- Purpose: hold the front of a two-piece foam wing down on a model glider's hull, and keep the two halves together at the centre line.
- Datum: x aft from the nose, y from the centre line, z up from the belly, in mm.
- The wing lies on the hull's top at z 118. Its nose is at x 274, and its upper surface reaches about z 139 at x 301.
- Two M3 screws, heads 5.6 across, go down at x 301, y ±12 into threaded inserts under the hull's top. The foam has 6.4 holes there.
- In a 6 g pull-out the wing lifts against this part with about 70 N.
- The foam is soft; screws tightened by an owner at the field must not crush it.
- Battery leads cross above, so the top stays below z 148.
- It is taken off and refitted often.
- 10,000 a year.

The main risk is an owner who keeps tightening until the foam gives way. So the screws must bear on plastic all the way down. I mould two posts, 5.6 mm in diameter at the foot, that pass through the foam and stand on the hull at z 118. By then the clamp has pressed the foam in by 0.4 mm, and more torque goes into the posts. They don't bear any amount of it: each has 16 mm² of ABS round its hole, which yields at about 40 MPa, so at 640 N, or 0.4 N m on an M3 screw. A screwdriver can give more, and then the posts shorten and the foam is crushed after all. So the owner's instructions must say to stop when the screw turns stiff, at 0.2 N m. That still pulls with 330 N, against 35 N a screw from the wing. With one post in each panel, they also key the halves together.

Above the posts is a hood with 1.6 mm walls, 48 mm wide and open in front, whose sides come down to z 126 at the wing's nose. Its rim bears on both panels, cut to the section's curve. The screw heads sit in 6.2 mm bores at z 141.5, below the hood's top at 145.5, so the leads cannot catch on them.

ABS, injection moulded, suits the shape and volume. Posts, bores and holes all run vertically, so the tool opens straight.

CAD program (FreeCAD, mm):

```python
"""Front clamp. Hood over the wing's nose: it ties the two panels together and spreads the screws' load."""

import math
import FreeCAD as App
import Part
from FreeCAD import Vector

DRAFT = 1
SIDES = (-1, 1)  # left, right
WING_SEAT = 118
CLARK_X = (0, 1.25, 2.5, 5, 10, 20, 30, 40, 50, 60, 70, 80, 90, 100)
CLARK_TOP = (3.5, 5.45, 6.5, 7.9, 9.6, 11.36, 11.7, 11.4, 10.52, 9.15, 7.35, 5.22, 2.8, 0.12)
CLARK_BOTTOM = (3.5, 1.45, 0.7, 0)
TRAILING_EDGE = 3  # the thinnest wall that foam fills
WING = [(0, 274, 478, 0), (440, 295, 484, 0), (860, 321, 474, 0)]  # y, leading edge, trailing edge, rise
WING_SCREWS, WING_SCREW_Y = (301, 452), 12
POST_D, WING_SQUEEZE = 6, 0.4  # the clamps' posts pass through the foam, and seat when it has given so much
FRONT_CLAMP = (273, 322, 24, 145.5)  # front, rear, half width, top
CLAMP_WALL, CLAMP_RIM, CLAMP_SEATS = 1.6, 126, (141.5, 129.8)


def tan(degrees):
    return math.tan(math.radians(degrees))


def between(rows, at):
    """The row of a table at a station, on straight lines."""
    a, b = next((pair for pair in zip(rows, rows[1:]) if at <= pair[1][0]), rows[-2:])
    return [p + (q - p) * (at - a[0]) / (b[0] - a[0]) for p, q in zip(a, b)]


def spline(points, parameters, periodic=False):
    curve = Part.BSplineCurve()
    curve.interpolate(Points=points, PeriodicFlag=periodic, Parameters=[float(p) for p in parameters])
    return curve.toShape()


def rod(start, height, d, taper):
    """A round upright bar, d across at its start."""
    return Part.makeCone(d / 2, d / 2 - height * tan(taper), height, start)


def peg(start, height, d, taper):
    """A drafted boss or dimple that runs into a sculpted skin, d across at its start."""
    def rim(z, r):
        points = [start + Vector(r * math.cos(k * math.pi / 8), r * math.sin(k * math.pi / 8), z) for k in range(1, 17)]
        return Part.Wire([spline(points, range(17), True)])
    return Part.makeLoft([rim(0, d / 2), rim(height, d / 2 + height * tan(taper))], True, True)


def airfoil_depth(chord):
    """What a section's heights are per cent of: short tip chords are kept thick enough to mould."""
    return max(chord, 0.7 * chord + 20)


def airfoil(y, le, te, rise):
    chord = te - le
    depth = airfoil_depth(chord)

    def point(x, z, extra=0):
        return Vector(le + chord * x / 100, y, WING_SEAT + rise + depth * z / 100 + extra * (x / 100) ** 2)

    bottom = list(zip(CLARK_X, CLARK_BOTTOM))[:0:-1]
    top = list(zip(CLARK_X, CLARK_TOP))
    lower = [point(x, z) for x, z in bottom]
    upper = [point(x, z, TRAILING_EDGE) for x, z in top]
    section = bottom + top
    marks = [0.0]
    for a, b in zip(section, section[1:]):
        marks.append(marks[-1] + math.dist(a, b))
    heel = point(100, 0)
    return Part.Wire([
        spline(lower + upper, marks),
        Part.LineSegment(upper[-1], heel).toShape(),
        Part.LineSegment(heel, lower[0]).toShape(),
    ])


def wing_middle():
    """The two wing roots as one body, as the clamps squeeze them."""
    sections = [airfoil(side * 40, *between(WING, abs(side) * 40)[1:3], -WING_SQUEEZE) for side in (-1, 0, 1)]
    return Part.makeLoft(sections, True, True)


def clamp_posts(x, top, foot):
    """They key the two panels together, and the screws are tightened on them, not on the foam."""
    return [rod(Vector(x, side * WING_SCREW_Y, foot), top - foot, POST_D - 0.4, -0.6) for side in SIDES]


def clamp_holes(x, top, foot):
    return [rod(Vector(x, side * WING_SCREW_Y, foot), top - foot, 3.3, -0.6) for side in SIDES]


def hood(inset):
    front, rear, half, top = FRONT_CLAMP
    low = WING_SEAT + 6

    def arch(x_top, x_low, drop):
        points = []
        for k in range(13):
            turn = math.pi * k / 12
            up = min(math.sin(turn), 1) if 0 < k < 12 else 0
            across = math.copysign((1 - up**3.6) ** (1 / 3.6), math.cos(turn))
            points.append(Vector(x_low + (x_top - x_low) * up, (half - inset) * across, low - inset + (top - drop - low) * up))
        return Part.Wire([spline(points, range(13)), Part.LineSegment(points[-1], points[0]).toShape()])

    return Part.makeLoft([arch(front - inset, front - 0.5 - inset, 0), arch(rear - inset, rear + 5 - inset, 0.5)], True, True)


def clamp_bores():
    return [peg(Vector(WING_SCREWS[0], side * WING_SCREW_Y, CLAMP_SEATS[0]), 150 - CLAMP_SEATS[0], 6.2, DRAFT) for side in SIDES]


x = WING_SCREWS[0]
bosses = [peg(Vector(x, side * WING_SCREW_Y, 130), 20, 9, DRAFT) for side in SIDES]
clamp = hood(0).cut(hood(CLAMP_WALL).cut(bosses))
clamp = clamp.cut(wing_middle())
clamp = clamp.cut(Part.makeBox(400, 80, CLAMP_RIM - 100, Vector(0, -40, 100)))
clamp = clamp.fuse(clamp_posts(x, CLAMP_SEATS[0] - 1, WING_SEAT)).removeSplitter()
clamp = clamp.cut(clamp_bores())
clamp = clamp.cut(clamp_holes(x, CLAMP_SEATS[0] + 1, WING_SEAT))

result = clamp
Part.show(result)
```
